- The cup that holds 35 mL of a liquid that burns in air. A leak below the liquid is the worst fault it could have.
- Datum: underside of the cup, heights measured up.
- Its top end fits into a flange: socket 38.2 mm bore from 50.0 up to a shoulder at 57.9. The opening above the shoulder is 34.8. The two are welded from inside, round that opening.
- It stands on its floor in a bath well 45 mm wide.
- A gas tube ends at 24.4; the fresh liquid must cover that end by at least 10 mm.
- Full vacuum to 2 bar absolute; -20 to 150 °C, bake at 200 °C.
- Quantity: 100 a year.

A seam under the liquid is the risk, so floor and wall are one piece, turned and bored from 304L bar. Ordinary rolled bar can hide threads of slag along its length, and these would run straight through the 2.5 mm floor. The bar must therefore be electroslag-remelted, and each cup is tested for leaks with helium, floor included, before it is filled. The only weld is at the top end, 57.9 mm up, well above the liquid.

The outside is 38.1, a slip fit in the 38.2 socket. The bore is 34.8, flush with the flange's opening, so the inside weld joins two level edges. With that bore, 35 mL stands 36.8 mm deep on a 2.5 mm floor. Its surface is at 39.3 and covers the gas tube's end by 14.9.

Pressure hardly loads it: 0.2 MPa x 18.2 / 1.65 gives about 2 MPa in the wall. The flat floor bends and takes more, at most 1.24 x 0.2 MPa x (17.4 / 2.5)² = 12 MPa, still little for 304L, which holds over 100 MPa at 200 °C. A 1 mm fillet in the floor's corner leaves no sharp angle to hold residue, and the outer bottom edge has a 0.3 chamfer.

The part in build123d (millimetres):

```python
"""Cup tube."""

from build123d import *

FLANGE_T = 12.7
EDGE = 0.3
CUP_H = 62.7
CUP_D, CUP_BORE = 38.1, 34.8
CUP_SOCKET_DEPTH = 7.9
CUP_TUBE_L = CUP_H - FLANGE_T + CUP_SOCKET_DEPTH
BOTTOM_T, BOTTOM_FILLET = 2.5, 1  # one piece with the wall, so that no seam lies under the liquid
UP = (Align.CENTER, Align.CENTER, Align.MIN)

with BuildPart() as tube:
    Cylinder(CUP_D / 2, CUP_TUBE_L, align=UP)
    chamfer(tube.edges().sort_by(Axis.Z)[0], EDGE)
    with Locations((0, 0, CUP_TUBE_L)):
        Hole(CUP_BORE / 2, CUP_TUBE_L - BOTTOM_T)
    fillet(tube.edges().filter_by_position(Axis.Z, BOTTOM_T, BOTTOM_T), BOTTOM_FILLET)

result = tube.part
```
